At the end of each drone arm, one piece must carry the motor on the arm's carbon tube.

Origin where the rotor's axis crosses the tube's; x outward, z up the rotor's axis.
- Tube: 50 mm outside, 46 inside, ending at x = -45.
- Motor plate: underside at z = 30. Four M5 screws at (±23, ±23) go up through mount and plate into the motor.
- A 27 mm disc on the shaft turns in the middle, with screw heads down to z = 24. Cooling air must reach the motor from below.
- Two 6 mm leads and a 4 mm one leave the tube low in its bore.
- Guard halves bear at y = ±28, each held by M4 screws at (x, z) = (-36, 19) and (6, 19).
- Nothing may reach below z = -50.

Peak loads are 590 N upward and 40 N m about the rotor's axis. The rotor may twist about the tube by half a degree at most, even after knocks. The motor must come off the arm with hand tools. 1,600 a year, used in the wet.

Clamp and motor seat must stay true to each other, so the mount is one piece, milled from 6061-T6 and anodised.

The inner 75 mm is a split clamp with a 50.1 mm bore and a lead-in. Three M5 screws close its 1.5 mm slit. Friction alone could slip in a knock, so an M4 bolt in a close 4.1 mm hole crosses clamp and tube and fixes the angle.

The tube butts on a 2 mm shoulder. A 40 mm way through it is flush with the tube's bore at the bottom, where the leads lie, so they meet no step.

Outside the clamp, two rails 10 mm wide and 21 mm high carry the motor, joined at their outer end. The 36 mm gap between them clears the turning disc and lets air up. At the inner screw holes, 590 N bends the rails by at most 14 N m, about 20 MPa, and 40 N m of torque adds some 10. They sweep into the shoulder with an 8 mm radius, as the load pulses. Two pockets in the clamp's top save weight.

The model, in CadQuery:

```python
"""Motor mount."""

import cadquery as cq

SIDES = (1, -1)
CLEAR = {2.5: 2.9, 3: 3.4, 4: 4.5, 5: 5.5, 6: 6.6, 8: 9.0}
LEAD_IN = 1
TUBE_D = 50
TUBE_WALL = 2
TUBE_BORE, CROSS_HOLE = TUBE_D + 0.1, 4.1  # a close cross bolt at each end of a tube keeps the rotor's cant within half a degree
SOCKET_SPOT = 27
SOCKET_SPOT_D = 14
SLIT = 1.5
MOUNT_W, MOUNT_TOP, MOUNT_FROM, MOUNT_SEAT, MOUNT_TO, MOUNT_LUG, MOUNT_SLAB, MOUNT_ROUND = 56, 30, -120, -45, 30, (20, 40), 9, 12
MOUNT_SCREWS_X, MOUNT_SCREW_Z, MOUNT_WINDOW = (-104, -81, -58), -34, (17, 36)
MOUNT_CROSS_X, MOUNT_POCKET = -70, (-115, -51, 16, 25.5, 8)
MOUNT_ROOT_R, MOUNT_SHOULDER, MOUNT_WAY = 8, 2, 40  # the motor's rails sweep into a shoulder, on which the tube butts and through which the leads leave it
MOUNT_ROOT_X, MOUNT_WAY_Z = MOUNT_SEAT + MOUNT_SHOULDER, TUBE_WALL + (MOUNT_WAY - TUBE_D) / 2  # under the leads the way is flush with the tube's bore
HUB_SCREW = 23
GUARD_SCREWS = [(-36, 19), (6, 19)]


def block(x0, x1, width, z0, z1):
    """A box from x0 to x1 and z0 to z1, centred on y."""
    return cq.Workplane("XY", origin=(x0, 0, z0)).box(x1 - x0, width, z1 - z0, centered=(False, True, False))


def tube_seat(mouth, seat):
    """The bore for an arm tube along x, with its lead-in at the mouth."""
    r = TUBE_BORE / 2
    profile = [(mouth, 0), (mouth, r + LEAD_IN), (mouth + LEAD_IN, r), (seat, r), (seat, 0)]
    return cq.Workplane("XY").polyline(profile).close().revolve(360, (0, 0, 0), (1, 0, 0))


HUB_SCREWS = [(x * HUB_SCREW, y * HUB_SCREW) for x in SIDES for y in SIDES]

half, (lug_w, lug_z) = MOUNT_W / 2, MOUNT_LUG
screws = [(x, MOUNT_SCREW_Z) for x in MOUNT_SCREWS_X]

mount = (
    block(MOUNT_FROM, MOUNT_TO, MOUNT_W, -half, MOUNT_TOP)
    .edges("|X and <Z").fillet(MOUNT_ROUND)
    .union(block(MOUNT_FROM, MOUNT_TO, lug_w, -lug_z, -half))
    .cut(block(MOUNT_ROOT_X, 60, MOUNT_W, -60, MOUNT_SLAB).edges("|Y and <X and >Z").fillet(MOUNT_ROOT_R))
    .cut(block(MOUNT_SEAT, MOUNT_WINDOW[0], MOUNT_WINDOW[1], 0, MOUNT_TOP).edges("|Z").fillet(9.5))
    .cut(tube_seat(MOUNT_FROM, MOUNT_SEAT))
    .cut(
        cq.Workplane("YZ", origin=(MOUNT_SEAT, 0, MOUNT_WAY_Z))
        .circle(MOUNT_WAY / 2)
        .extrude(MOUNT_SHOULDER + MOUNT_ROOT_R)
    )
    .cut(cq.Workplane("XZ").center(MOUNT_CROSS_X, 0).circle(CROSS_HOLE / 2).extrude(half, both=True))
)

x0, x1, y0, y1, depth = MOUNT_POCKET
for s in SIDES:
    spot = (
        cq.Workplane("XZ", origin=(MOUNT_CROSS_X, -s * SOCKET_SPOT, 0))
        .circle(SOCKET_SPOT_D / 2)
        .extrude(s * 5)
    )
    pocket = (
        block(x0, x1, y1 - y0, MOUNT_TOP - depth, MOUNT_TOP)
        .edges("|Z").fillet(4.2)
        .translate((0, s * (y0 + y1) / 2, 0))
    )
    mount = mount.cut(spot).cut(pocket)

result = (
    mount
    .cut(block(MOUNT_FROM, MOUNT_ROOT_X, SLIT, -lug_z, 0))
    .cut(cq.Workplane("XZ").pushPoints(screws).circle(CLEAR[5] / 2).extrude(lug_w))
    .cut(cq.Workplane("XZ").pushPoints(screws).circle(5 / 2).extrude(-lug_w))
    .cut(cq.Workplane("XZ").pushPoints(GUARD_SCREWS).circle(4 / 2).extrude(half, both=True))
    .cut(cq.Workplane("XY").pushPoints(HUB_SCREWS).circle(CLEAR[5] / 2).extrude(MOUNT_TOP))
)
```
